A folding propeller blade swings on a pivot between an aluminium hub and a 2.5 mm cap plate. This part is what the blade turns on.

- Blade root: 5 mm thick, bore 8.05 mm.
- Above and below it lies a nylon washer 0.8 mm thick, bore 8.2 mm. Under the lower one is a wave washer of 0.5 mm stock, bore 8.4 mm, which gives the folding friction and must never be pressed flat.
- The hub has a recess 8.0 mm across and 1.2 mm deep on the pivot's axis. An M4 screw, tightened to 2.5 N m, runs from the cap through the pivot into the hub.
- At 5,100 rpm the blade pulls sideways with 650 N. The screw's thread must see no bending.
- The blade is folded by hand, outdoors in dry weather.
- Quantity: 120 a year.

If the screw squeezed the washers, folding friction would depend on its torque. A solid sleeve from hub to cap takes the clamp force instead and leaves the washers a fixed room. I give the wave washer 0.7 mm, 0.2 mm more than its stock. The length is then 1.2 + 0.7 + 0.8 + 5 + 0.8 = 8.5 mm.

The outside is 7.98 mm, close in the hub's recess and free in the blade; the bore is 4.2 mm for the screw. Tightening gives about 2.5 / (0.2 × 0.004) = 3,100 N, or 86 MPa over the 36 mm² ring. The blade pulls 4.0 mm above the hub, so 650 × 4.0 / 46 = 56 MPa of bending. That is less than the preload, the joint never opens, and the thread is spared.

Stainless 303 turns well and doesn't rust against the nylon. Edges are broken by 0.2 mm so that the sleeve seats fully.

The model, in build123d:

```python
"""Blade bush. The blade turns on it. Its screw (10.9, 2.5 N m) clamps it solid between hub and cap, so the thread takes no bending"""

from build123d import *

LEAD_IN = 0.3
BLADE_ROOT_T = 5
BLADE_WASHER = 0.8
BLADE_BUSH = 8
BLADE_BUSH_BORE = 4.2
BLADE_BUSH_SEAT = 1.2
BLADE_SPRING = 0.7
BLADE_STACK = BLADE_SPRING + 2 * BLADE_WASHER + BLADE_ROOT_T
PIVOT_PLAY = 0.02


def half_section(points):
    """The section (radius, z) of a round piece."""
    with BuildSketch(Plane.XZ) as section:
        with BuildLine():
            Polyline(*points, close=True)
        make_face()
    return section.sketch


def sleeve_section(outside, bore, length, edge=LEAD_IN):
    r, b = outside / 2, bore / 2
    return [(b, 0), (r - edge, 0), (r, edge), (r, length - edge), (r - edge, length), (b, length)]


BLADE_BUSH_SECTION = sleeve_section(BLADE_BUSH - PIVOT_PLAY, BLADE_BUSH_BORE, BLADE_BUSH_SEAT + BLADE_STACK, 0.2)

with BuildPart() as bush:
    revolve(half_section(BLADE_BUSH_SECTION))

result = bush.part
```
